- The end of the line for a robot's harness: it is clamped here on the wrist, and its air and signals are handed over to the gripper.
- Mount: an upright pad with two M6 threads, 28 mm apart on a level line. Datum: midway between them. The rest of the wrist lies behind the pad's plane, but for the cap of its hinge: that stands 10 mm out of the plane, 158 mm from the datum on the harness's side.
- The harness, 32 mm thick, runs vertically, 60 mm to one side of the datum. Its saddle clamp has two M5 screws, 54 mm apart on a level line, 14 mm below the datum.
- To be carried: two bulkhead air unions and one socket, each with an M16 thread and a hexagon of up to 20 mm. They must point down, so that dust doesn't settle in them.
- Load: a 100 N pull on any hose.
- 150 a year.

The clamp needs an upright face and the connectors a level one, so I fold one sheet: 6 mm S235, laser-cut, with a shelf bent outward along its lower edge. The shelf is 106 mm long and stands out 60 mm. A 100 N pull at the connectors bends it at the fold by only 100 x 42 = 4.2 N m, about 7 MPa.

The three 16.2 mm holes lie 42 mm out from the mounting face, at spacings of 32 and 34 mm. A 20 mm hexagon is 23 mm over its corners, so at least 9 mm remain between neighbours for a spanner.

The harness clamp sits beside the shelf, where the plate stays flat, and its two M5 holes are tapped in the sheet. There the plate's lower edge stops 6 mm short of the fold line, so the bend ends in free metal and doesn't tear into the flat part.

CAD program (CadQuery, mm):

```python
"""Wrist bracket. The origin is the datum, in the pad's plane; y runs down, and z away from the wrist."""

import cadquery as cq

CLEARANCE = {6: 6.6}
PLATE_T = 6  # harness plates

PAD_SCREWS = [(-14, 0), (14, 0)]

CLAMP_EARS = 27
CLAMP = (-60, 14)
CLAMP_HOLES = [(CLAMP[0] + side * CLAMP_EARS, CLAMP[1]) for side in (-1, 1)]

BRACKET_T, BRACKET_R, SHELF_Y, SHELF_H, SHELF_X = PLATE_T, PLATE_T, 32, 60, (-20, 86)
SHELF_HOLES = [(0, 42, 16.2), (32, 42, 16.2), (66, 42, 16.2)]  # x, height, diameter: two air unions and the user's socket

inner, outer = SHELF_Y + BRACKET_R, SHELF_Y + BRACKET_R + BRACKET_T

plate = (
    cq.Workplane("XY")
    .polyline([(-98, -14), (SHELF_X[1], -14), (SHELF_X[1], SHELF_Y), (SHELF_X[0], SHELF_Y), (SHELF_X[0], 26), (-98, 26)])
    .close()
    .extrude(BRACKET_T)
    .edges("|Z and (<X or <Y)")
    .fillet(5)
    .edges("|Z")
    .edges(cq.selectors.NearestToPointSelector((SHELF_X[0], 26, BRACKET_T / 2)))
    .fillet(3)
    .faces(">Z")
    .workplane(origin=(0, 0, 0))
    .pushPoints(PAD_SCREWS)
    .hole(CLEARANCE[6])
    .faces(">Z")
    .workplane(origin=(0, 0, 0))
    .pushPoints(CLAMP_HOLES)
    .hole(5)
)

fold = (
    cq.Workplane("YZ", origin=(SHELF_X[0], 0, 0))
    .moveTo(SHELF_Y - 1, 0)
    .lineTo(SHELF_Y, 0)
    .tangentArcPoint((outer, BRACKET_R + BRACKET_T), relative=False)
    .lineTo(outer, SHELF_H)
    .lineTo(inner, SHELF_H)
    .lineTo(inner, BRACKET_T + BRACKET_R)
    .tangentArcPoint((SHELF_Y, BRACKET_T), relative=False)
    .lineTo(SHELF_Y - 1, BRACKET_T)
    .close()
    .extrude(SHELF_X[1] - SHELF_X[0])
)

bracket = plate.union(fold)
for x, z, d in SHELF_HOLES:
    bracket = bracket.cut(cq.Workplane("XZ", origin=(x, outer + 1, z)).circle(d / 2).extrude(BRACKET_T + 2))

result = bracket
```
